A small indoor robot rests on two swivelling casters, and each needs a housing that joins it to the chassis; 20 are needed a year. Measured from the floor, the chassis has a 55.4 mm round hole with its underside at 18 mm, and three support faces at 27 mm, on a 65 mm circle at 90°, 210° and 330°, which take 2.9 mm tapping screws from above. On the hole's axis the housing holds two 5 x 16 x 5 mm ball bearings stacked from 43 to 53 mm, whose inner rings (8.5 mm outside) are clamped by a screw with an 8.5 mm head on top; below them the fork and roller sweep a 46 mm circle up to 40 mm high, and push up with as much as 96 N, 8 mm off the axis, or hang freely when the robot is lifted.

The housing must keep two bearings in line, give the fork room to turn and pass 96 N into the chassis. Everything but the screw holes is round, so I turn it from acetal bar. Room and bearing seat come from one chucking, which keeps them concentric.

- **Room:** 50 mm bore, 2 mm clear of the sweep all round, with its ceiling at 41 mm. The 55 mm spigot fits the chassis hole and leaves a 2.5 mm wall.
- **Bearing seat:** 15.94 mm, a light press, inside a 24 mm boss with 4 mm of wall.
- **Upward load:** a lip with a 12 mm hole stops the outer ring and clears the inner ring and the screw's head.
- **Downward load:** a groove under the bearings takes a 1 mm circlip. It only has to carry the hanging fork.
- **Flange:** 74 mm across and 3 mm thick, on top of the support faces. The load therefore pulls on the three screws: 32 N each on average, and about 48 N on the one nearest the roller.

The part in OpenSCAD (millimetres):

```openscad
// Caster cup.

$fn = 180;
eps = 0.01;

CLEAR_M3 = 3.4;
LEAD_IN = 0.4;
SEAT_GRIP = 0.06;
BEARING_W = 5;
BEARING_D = 16;  // 625, outside
SKIRT_Z = 18;
FORK_TOP = 40;
CUP_IN = 50;
CUP_D = 55;
CUP_FLANGE_D = 74;
CUP_PCD = 65;
CUP_SEAT_Z = 27;
CUP_FLANGE_T = 3;
CUP_CEILING = FORK_TOP + 1;
CUP_SCREWS = [90, 210, 330];
SWIVEL_Z = CUP_CEILING + 2;
CIRCLIP_GROOVE = 16.8;
CIRCLIP_GROOVE_W = 1.1;

CUP_TOP = SWIVEL_Z + 2 * BEARING_W + 2;
CUP_BOSS_D = 24;
CUP_NECK_D = 12;
CUP_ROOF = 3;
CUP_OUTSIDE = [
    [CUP_D / 2 - LEAD_IN, SKIRT_Z],
    [CUP_D / 2, SKIRT_Z + LEAD_IN],
    [CUP_D / 2, CUP_SEAT_Z],
    [CUP_FLANGE_D / 2, CUP_SEAT_Z],
    [CUP_FLANGE_D / 2, CUP_SEAT_Z + CUP_FLANGE_T],
    [CUP_D / 2, CUP_SEAT_Z + CUP_FLANGE_T],
    [CUP_D / 2, CUP_CEILING + CUP_ROOF],
    [CUP_BOSS_D / 2, CUP_CEILING + CUP_ROOF],
    [CUP_BOSS_D / 2, CUP_TOP]
];
CUP_SEAT_D = BEARING_D - SEAT_GRIP;
CUP_INSIDE = [
    [CUP_IN / 2, SKIRT_Z],
    [CUP_IN / 2, CUP_CEILING],
    [CUP_SEAT_D / 2 + LEAD_IN, CUP_CEILING],
    [CUP_SEAT_D / 2, CUP_CEILING + LEAD_IN],
    [CUP_SEAT_D / 2, CUP_TOP - 2],
    [CUP_NECK_D / 2, CUP_TOP - 2],
    [CUP_NECK_D / 2, CUP_TOP]
];

function reversed(points) = [for (i = [len(points) - 1 : -1 : 0]) points[i]];

module cup() {
    difference() {
        rotate_extrude()
            polygon(concat(CUP_OUTSIDE, reversed(CUP_INSIDE)));

        // Circlip groove
        translate([0, 0, SWIVEL_Z - CIRCLIP_GROOVE_W])
            cylinder(d = CIRCLIP_GROOVE, h = CIRCLIP_GROOVE_W);

        // Flange screws
        for (a = CUP_SCREWS)
            rotate([0, 0, a])
                translate([CUP_PCD / 2, 0, CUP_SEAT_Z - eps])
                    cylinder(d = CLEAR_M3, h = CUP_FLANGE_T + 2 * eps);
    }
}

cup();
```
